- Carries a servo motor in a robot arm and lets a fitter set the tension of its toothed belt.
- Datum: the motor's shaft in its middle position, x along the belt.
- Motor: 60 mm square, up to 1.5 kg, behind the mounting plane. Pilot Ø50 × 3 high; four M5 screws on Ø70, at 45°, come through its flange from behind.
- Casting: flat rails on the mounting plane, with M4 threads at x = ±16, y = ±41, reached from the shaft's side.
- Shaft movement wanted: at least 1.2 mm each way along x.
- Belt load on the shaft up to about 300 N.
- Dry, inside closed housings. 600 a year.

The motor's own screws arrive from behind, so the plate must hold their threads; the casting's screws come from the front and must let it slide. A flat plate does both.

I laser-cut it from 6 mm 6061-T6, 64 × 96 mm, then bore the pilot and tap the holes, since a laser edge is too rough to centre a motor. Six millimetres takes the 3 mm pilot and gives the M5 threads more than one diameter.

Four slots, 4.5 mm wide with centres 3 mm apart, allow 1.5 mm of travel each way. Friction then holds the tension: four M4 screws at about 2.5 kN each, with 0.15 friction, resist 1.5 kN against the belt's 300 N. The slots lie outside the motor's square, so the plate rests on its rails right under the screw heads.

The model, in OpenSCAD:

```openscad
// Arm motor plate.

$fn = 96;

// AC servo motor, frame 60
pilot = 50;
bolt_circle = 70;
screw = 5;

// Plate
length = 32;  // half size along x
width = 48;   // half size along y
along = 16;
across = 41;
thick = 6;
slot = 4.5;
slot_travel = 3;
corner = 6;
lead = 0.5;

eps = 0.01;

module outline() {
    offset(r = corner)
        square([2 * (length - corner), 2 * (width - corner)], center = true);
}

module slots() {
    for (x = [-along, along], y = [-across, across])
        translate([x, y])
            hull()
                for (end = [-1, 1])
                    translate([end * slot_travel / 2, 0])
                        circle(d = slot);
}

module plate_taps() {
    for (a = [45 : 90 : 315])
        rotate(a)
            translate([bolt_circle / 2, 0])
                circle(d = screw);
}

// A milled round seat through the plate, with its lead-in at the bottom face
module plate_bore() {
    rotate_extrude()
        polygon([
            [0, -eps],
            [pilot / 2 + lead + eps, -eps],
            [pilot / 2, lead],
            [pilot / 2, thick + eps],
            [0, thick + eps]
        ]);
}

difference() {
    linear_extrude(thick)
        difference() {
            outline();
            slots();
            plate_taps();
        }
    plate_bore();
}
```
